Grippers and welding guns bolt to this last rotating piece of a robot arm that carries 210 kg, whose tool face follows ISO 9409-1-125-6-M10: six M10 on a 125 mm circle, a 160 spigot, an 80 recess and a 10 mm dowel hole. Behind, it centres on the reducer's spigot, 63 mm across and 5 high, against a face with twelve M8 threads on a 100 circle and an 8 mm hole on that circle for a dowel that is pressed into this piece, and it must let old grease out at its edge from a 6 mm hole on a 72 circle opposite the dowel. The load's centre lies up to 300 mm ahead of the face, the drive peaks at 1,800 N m, tools are changed often, and 400 pieces are needed a year.

Repeated tool changes wear threads, so I take C45 over mild steel or aluminium. The flange is turned from a disc, drilled in a jig, and blackened, as paint would spoil the fit of the faces.

It is 22 mm thick, which gives the M10 threads more than twice their diameter. The M8 heads are sunk 9 mm below the tool face, with 13 mm of steel under them. At peak torque each M8 sees 1,800 / (12 x 0.05) = 3 kN, against about 4 kN held by friction in class 12.9.

The two bolt circles are close, so they are clocked 15° apart, which leaves 7 mm between an M10 thread and the nearest counterbore. Between the 63 bore behind and the 80 recess in front stays an 8 mm web. The grease turns into a radial hole that runs between two M8 screws to a plug at the rim. A 6 mm gauge hole in the edge sets the axis to zero.

The model, in CadQuery:

```python
"""Tool flange."""

import math
import cadquery as cq

FLANGE_REACH = 265
EDGE = 0.5
PLAY = 0.04
CLEARANCE = {8: 9}
COUNTERBORE = {8: 14}
TAP_DRILL = {8: 6.8}
DOWEL_D = 8
DOWEL_LENGTH = 20
GAUGE_HOLE = (6, 10)  # a reamed hole on each side of every joint: a pin gauge that enters both sets the axis to zero
SPIGOT_D, SPIGOT_HEIGHT = 63, 5
CARRIER_COUNT, CARRIER_CIRCLE, CARRIER_M = 12, 100, 8
WAY_CIRCLE, WAY_D = 72, 6  # the grease leaves through the carrier, on the side away from its inlet
J6_FACE = -243
TOOL_FLANGE_D, TOOL_PILOT, TOOL_RECESS = 176, 160, 80  # ISO 9409-1-125-6-M10
TOOL_SCREW_COUNT, TOOL_SCREW_CIRCLE, TOOL_SCREW_M = 6, 125, 10
TOOL_T = FLANGE_REACH + J6_FACE
J6_WAY_DEPTH = 7


def point_length(d):
    return d / 2 / math.tan(math.radians(59))


def drill(point, way, d, depth):
    """A drill with its conical point, entering at point against way."""
    return (
        cq.Workplane("XZ")
        .polyline([(0, 1), (d / 2, 1), (d / 2, -depth), (0, -depth - point_length(d))])
        .close()
        .revolve(360, (0, 0, 0), (0, 1, 0))
        .val()
        .moved(cq.Plane(origin=point, normal=way).location)
    )


def ream(point, way, d, depth):
    """A reamed hole, with the smaller drilled hole 0.5 deeper."""
    core, end = d - 0.2, depth + 0.5
    return (
        cq.Workplane("XZ")
        .polyline([
            (0, 1), (d / 2, 1), (d / 2, -depth),
            (core / 2, -depth), (core / 2, -end), (0, -end - point_length(core)),
        ])
        .close()
        .revolve(360, (0, 0, 0), (0, 1, 0))
        .val()
        .moved(cq.Plane(origin=point, normal=way).location)
    )


def make_tool_flange():
    # flange, pilot, tool recess and spigot seat
    flange = (
        cq.Workplane("XY")
        .circle(TOOL_FLANGE_D / 2)
        .extrude(TOOL_T - 6)
        .faces(">Z").edges().chamfer(EDGE)
        .faces(">Z").workplane(origin=(0, 0, 0))
        .circle((TOOL_PILOT - PLAY) / 2)
        .extrude(6)
        .faces(">Z").workplane(origin=(0, 0, 0))
        .circle(TOOL_RECESS / 2)
        .cutBlind(-8)
        .faces("<Z").workplane(origin=(0, 0, 0))
        .circle(SPIGOT_D / 2)
        .cutBlind(-(SPIGOT_HEIGHT + 1))
        .faces("<Z or >Z").edges().chamfer(EDGE)
    )

    # carrier screws and tool screws
    flange = (
        flange
        .faces(">Z").workplane(origin=(0, 0, 0))
        .polarArray(CARRIER_CIRCLE / 2, 180 / CARRIER_COUNT, 360, CARRIER_COUNT)
        .cboreHole(CLEARANCE[CARRIER_M], COUNTERBORE[CARRIER_M], 9)
        .faces(">Z").workplane(origin=(0, 0, 0))
        .polarArray(TOOL_SCREW_CIRCLE / 2, 180 / TOOL_SCREW_COUNT, 360, TOOL_SCREW_COUNT)
        .hole(TOOL_SCREW_M)
    )

    # tool dowel, carrier dowel and zero gauge
    flange = (
        flange
        .cut(ream((TOOL_SCREW_CIRCLE / 2, 0, TOOL_T), (0, 0, 1), 10, 12))
        .cut(ream((CARRIER_CIRCLE / 2, 0, 0), (0, 0, -1), DOWEL_D, DOWEL_LENGTH / 2 + 1))
        .cut(ream((0, -TOOL_FLANGE_D / 2, 8), (0, -1, 0), *GAUGE_HOLE))
    )

    # grease outlet, grease way and the outlet's thread
    outlet = (-TOOL_FLANGE_D / 2, 0, J6_WAY_DEPTH)
    thread = cq.Workplane("YZ", origin=outlet).workplane(offset=-1).circle(8 / 2).extrude(1 + 11)
    return (
        flange
        .cut(drill(outlet, (-1, 0, 0), TAP_DRILL[8], (TOOL_FLANGE_D - WAY_CIRCLE) / 2))
        .cut(drill((-WAY_CIRCLE / 2, 0, 0), (0, 0, -1), WAY_D, J6_WAY_DEPTH + 1))
        .cut(thread)
    )


result = make_tool_flange()
```
